- Stops a wide drawer bottom from sagging in the middle.
- The bottom is 6 mm plywood, 706 clear between the sides. It is held along the front and, 325 behind that, by screws up into the drawer's back.
- Those screws are 70 and 210 to each side of the middle. The bottom's rear edge is 331 behind the drawer front.
- Room below: the bottom's underside is 10 above the lower edges of the sides, and nothing may hang below them.
- Load: up to 40 kg of clothes, spread out.
- 4,800 a year, out of sight.

Only 10 mm is free under the bottom, so the stiffener has to be a flat batten that works together with the plywood. It is oak, 40 × 9, glued along its full length under the middle and 1 mm clear of the sides' lower edges.

It runs from front to back, the short way, between the two edges that are held. At 331 long it reaches from the drawer front to the bottom's rear edge. With 20 mm on each side of the middle, it stays well clear of the screws at 70.

Glued on, it turns the plywood into a T-section. A strip of bottom 100 wide has a second moment of 1,800 mm⁴ alone and about 16,900 with the batten, some nine times as much. It is planed and sawn square, with no further work.

The model, in CadQuery:

```python
"""Stiffener."""

import cadquery as cq

WALL = 12
BACK_INSET = 19
STIFFENER_W = 40
STIFFENER_T = 9
SLIDE_L = 350
BACK_Y = SLIDE_L - BACK_INSET - WALL / 2

result = cq.Workplane("XY", origin=(0, 0, -STIFFENER_T)).box(
    STIFFENER_W, BACK_Y + WALL / 2, STIFFENER_T, centered=(True, False, False)
)
```
